- A coil spring inside a pressed handle needs something fixed to push against. This part provides it.
- Datum: the spring's axis, at the plane where the spring ends; x points away from the spring.
- Spring: 7.4 mm outside, 5.6 mm inside, pushing with up to 32 N. Its end must stay centred.
- Handle: a hardened steel channel, brazed in a furnace with its other fittings. Its walls are 14 mm apart inside. They reach from 0.5 mm below the axis to a back 9.8 mm above it, and run on for about 10 mm behind the datum.
- A 2.5 mm hexagon key, 2.9 mm over its corners, must pass along the axis to reach a screw inside the spring.
- Needed: 50,000 a year.

With only 32 N to hold, the seat can be mild steel: DC01 sheet, 1.2 mm thick, blanked and bent into a U. The web stands across the channel and takes the spring. Two wings reach 8.6 mm back along the walls and give the braze a long, flat joint. They measure 13.96 mm across, which leaves 0.02 mm a side for the copper. The handle already goes through the furnace, so the joint costs no extra heat.

A collar drawn up from the same sheet centres the spring. It is 4.8 mm outside, so it has 0.4 mm of clearance all round in the coil, and stands 1.2 mm proud. Its 3.6 mm bore passes the key with 0.35 mm a side at the corners. One feature therefore does both jobs, and no separate bush is needed.

The model, in FreeCAD:

```python
"""Spring seat. A bent U whose web has a collar for the spring, and whose wings lie on the channel's walls.

The brief's datum lies at x = SEAT_FRONT, y = ROD_HEIGHT, z = 0; y points to the channel's back and z across it.
"""

import FreeCAD as App
import Part
from FreeCAD import Vector

BRAZE_GAP = 0.02
FRAME_SHEET = 2
FRAME_HALF = 9
INSIDE_HALF = FRAME_HALF - FRAME_SHEET
ROD_HEIGHT = 7.5
KEY_HOLE_D = 3.6
SEAT_SHEET, SEAT_BEND, SEAT_FRONT, SEAT_FOOT, SEAT_TOP, COLLAR = 1.2, 1, 60.4, 3.9, 13, 1.2
SEAT_WING = [(62.6, SEAT_FOOT), (62.6, 2.2, 0.6), (64.7, 2.2, 0.6), (64.7, 4), (66.9, 4.6, 1.5), (67.1, 7.3, 0.5), (69, 7.3, 0.6), (69, SEAT_TOP, 0.6)]


def prism(corners, half):
    """An outline carried to both sides of the middle plane."""
    points = [Vector(c[0], c[1], -half) for c in corners]
    outline = Part.makePolygon(points + points[:1])
    body = Part.Face(outline).extrude(Vector(0, 0, 2 * half))
    for corner in corners:
        if len(corner) > 2:
            x, y, radius = corner
            middle = Vector(x, y, 0)
            edge = min(body.Edges, key=lambda e: e.CenterOfMass.distanceToPoint(middle))
            body = body.makeFillet(radius, [edge])
    return body


def upright(front, half, radius):
    """A block with a rounded front, carried up and down."""
    block = Part.makeBox(80 - front, 60, 2 * half, Vector(front, -30, -half))
    edges = [
        e for e in block.Edges
        if abs(e.CenterOfMass.x - front) < 1e-6 and abs(e.CenterOfMass.y) < 1e-6
    ]
    return block.makeFillet(radius, edges)


half = INSIDE_HALF - BRAZE_GAP
collar_front = Vector(SEAT_FRONT - COLLAR, ROD_HEIGHT, 0)
collar = Part.makeCylinder((KEY_HOLE_D + SEAT_SHEET) / 2, 2 * COLLAR, collar_front, Vector(1, 0, 0))
hole = Part.makeCylinder(KEY_HOLE_D / 2, 3 * COLLAR, collar_front, Vector(1, 0, 0))

result = (
    prism([(SEAT_FRONT, SEAT_TOP), (SEAT_FRONT, SEAT_FOOT), *SEAT_WING], FRAME_HALF)
    .common(upright(SEAT_FRONT, half, SEAT_BEND + SEAT_SHEET))
    .cut(upright(SEAT_FRONT + SEAT_SHEET, half - SEAT_SHEET, SEAT_BEND))
    .fuse(collar)
    .cut(hole)
    .removeSplitter()
)
Part.show(result)
```
